- Carries a drone's camera on rubber dampers below the hub, and must catch it if they tear.
- Datum: plate centre.
- Above: four studs with M4 threads at (±97, ±84).
- Dampers: eight balls at (−62, ±100), (0, ±100), (62, ±100) and (±100, 0). Their necks are 10 across and snap into a wall 3 thick.
- The payload's own plate stands on the balls, 20 above. Three pillars, 8 across, hang from it through this plate, 68 from the centre at 45°, 165° and 285°. They need 5 free all round.
- Payload 2 kg, three times that in a hard landing: 59 N.
- Outdoors, under the hub.
- 120 needed yearly.

Each ball passes on 59 / 8 = 7.4 N, little enough for phenolic laminate, which costs less than carbon. The ball necks set the thickness at 3 mm. The plate is routed flat, with no bends or threads.

- A window 152 mm square gives the pillars about 6 mm to swing. It is smaller than the ring of balls, so a payload plate that spans them cannot fall through.
- What remains is a frame, fixed at its four corners by M4 screws.
- The front and rear sides have a lobe round each ball and narrow to 15 mm between them. There the landing load bends the strip with about 540 N mm: 540 / 22.5 mm³ = 24 MPa.
- Round lobes keep material about the 10 mm holes while the valleys save weight.
- All outer corners are rounded, and the window's have a 20 mm radius.

The part in FreeCAD (millimetres):

```python
"""Hanger plate."""

import math

import FreeCAD as App
import Part
from FreeCAD import Vector

SIDES = (1, -1)
CLEAR = {3: 3.4, 4: 4.5}
CORNER_POSTS = [(s * 97, t * 84) for s in SIDES for t in SIDES]
PLATE_T = 3
BALL_NECK = 10
BALLS = [*[(x, s * 100) for s in SIDES for x in (-62, 0, 62)], (100, 0), (-100, 0)]
HANGER_WINDOW = (152, 152, 20)


def mirrored(quarter):
    """A whole outline from its corners in the first quadrant."""
    half = [*quarter, *[(-x, y, r) for x, y, r in reversed(quarter)]]
    return [*half, *[(x, -y, r) for x, y, r in reversed(half)]]


def outline(corners):
    """A face through corners (x, y, radius)."""
    points = [Vector(x, y, 0) for x, y, r in corners]
    arcs = []
    for i, (x, y, r) in enumerate(corners):
        p = points[i]
        back = (points[i - 1] - p).normalize()
        ahead = (points[(i + 1) % len(points)] - p).normalize()
        inward = (back + ahead).normalize()
        half_angle = back.getAngle(ahead) / 2
        setback = r / math.tan(half_angle)
        start = p + back * setback
        middle = p + inward * (r / math.sin(half_angle) - r)
        end = p + ahead * setback
        arcs.append((start, middle, end))

    edges = []
    for i, (start, middle, end) in enumerate(arcs):
        next_start = arcs[(i + 1) % len(arcs)][0]
        edges.append(Part.Arc(start, middle, end).toShape())
        edges.append(Part.LineSegment(end, next_start).toShape())
    return Part.Face(Part.Wire(edges))


def lobed_edge(valley):
    """Corners of half of the front or rear edge, with a lobe for each ball."""
    return [(73, 112, 9), (51, 112, 9), (42, valley, 13), (20, valley, 13), (11, 112, 9)]


up = Vector(0, 0, PLATE_T)
plate = outline(mirrored([(112, 11, 9), (96, 28, 15), (107, 80, 8), (104, 96, 8), (75, 96, 6), *lobed_edge(91)])).extrude(up)

width, depth, radius = HANGER_WINDOW
cutters = [outline(mirrored([(width / 2, depth / 2, radius)])).extrude(up)]
for places, d in ((BALLS, BALL_NECK), (CORNER_POSTS, CLEAR[4])):
    for x, y in places:
        cutters.append(Part.makeCylinder(d / 2, PLATE_T, Vector(x, y, 0)))

result = plate.cut(cutters)
Part.show(result)
```
